Two aluminium booms run side by side in an antenna, about 25 mm apart, and carry opposite signals. Partway along, a part is fixed across them to hold their distance and stop one from sliding lengthwise past the other. One goes on top, and an identical one, turned over, goes underneath.

Origin: midway between the booms, level with the first pair of threads; x runs along the antenna.

- Threads: M3, through a 3 mm boom wall, at (0, −18.5), (0, 18.5) and (17, −18.2) mm. The seats are flat and level.
- Dipole rods up to 10 mm thick stand on the booms at x = −54 and x = 55 mm.
- The force is at most the weight of one boom with its rods, 10 N.
- It must insulate, indoors and in occasional rain.

With two in each antenna, 400 are made a year.

With one screw in each boom, a strip could pivot and let the booms slide past each other. The second thread in one boom prevents this, so the part becomes a small triangular plate through all three screws.

It is routed from 5 mm acetal sheet, which insulates and stays stable when wet. An M3 × 8 countersunk screw then passes 5 mm of plate and fills the 3 mm thread without reaching into the boom.

The outline keeps 5.5 mm round each hole's centre, which leaves about 2 mm outside the screw heads. That makes the plate 28 × 48 mm, well clear of the rods on both sides.

The heads lie flush. A force of 10 N is small for this section, so stiffness and thread length settle the thickness. All corners are outside corners, so the router cuts the plate in one pass.

The model, in FreeCAD:

```python
"""Rear spacer."""

from math import cos, radians, sin, tan
import FreeCAD as App
import Part
from FreeCAD import Vector

CLEAR = {3: 3.4, 4: 4.5, 5: 5.5, 6: 6.6}
SUNK_HEAD = {3: 6.72, 4: 8.96}  # ISO 10642
BOOM, BOOM_ANGLE = 20, 0.9
BOOM_END = 942.5
FEED_GAP = 4
ROD_Y = 4
SPACER_T = 5
SPACER_R = 5.5
REAR_SPACER_X = (274, 291)


def boom_y(x):
    """From the antenna's axis to the middle of a boom."""
    return (FEED_GAP + BOOM) / 2 + (BOOM_END - x) * tan(radians(BOOM_ANGLE))


HALVES = [1, -1]  # the antenna's second half is the first, turned about its axis


def spacer_holes(near, far):
    """Over the near and the far boom's threads, measured from the first."""
    a = radians(BOOM_ANGLE)
    return [
        Vector(
            x * cos(a) - ROD_Y * sin(a) - near[0],
            half * (x * sin(a) + ROD_Y * cos(a) - boom_y(0)),
            0,
        )
        for half, places in zip(HALVES, (near, far))
        for x in places
    ]


REAR_SPACER_HOLES = spacer_holes(REAR_SPACER_X, REAR_SPACER_X[:1])

holes = REAR_SPACER_HOLES

outline = Part.Face(Part.makePolygon(holes + holes[:1])).makeOffset2D(SPACER_R)
result = outline.extrude(Vector(0, 0, SPACER_T))

sink_r = SUNK_HEAD[3] / 2
sink_depth = sink_r / tan(radians(90 / 2))
for p in holes:
    result = result.cut(Part.makeCylinder(CLEAR[3] / 2, SPACER_T, p))
    result = result.cut(
        Part.makeCone(0, sink_r, sink_depth, p + Vector(0, 0, SPACER_T - sink_depth))
    )

Part.show(result)
```
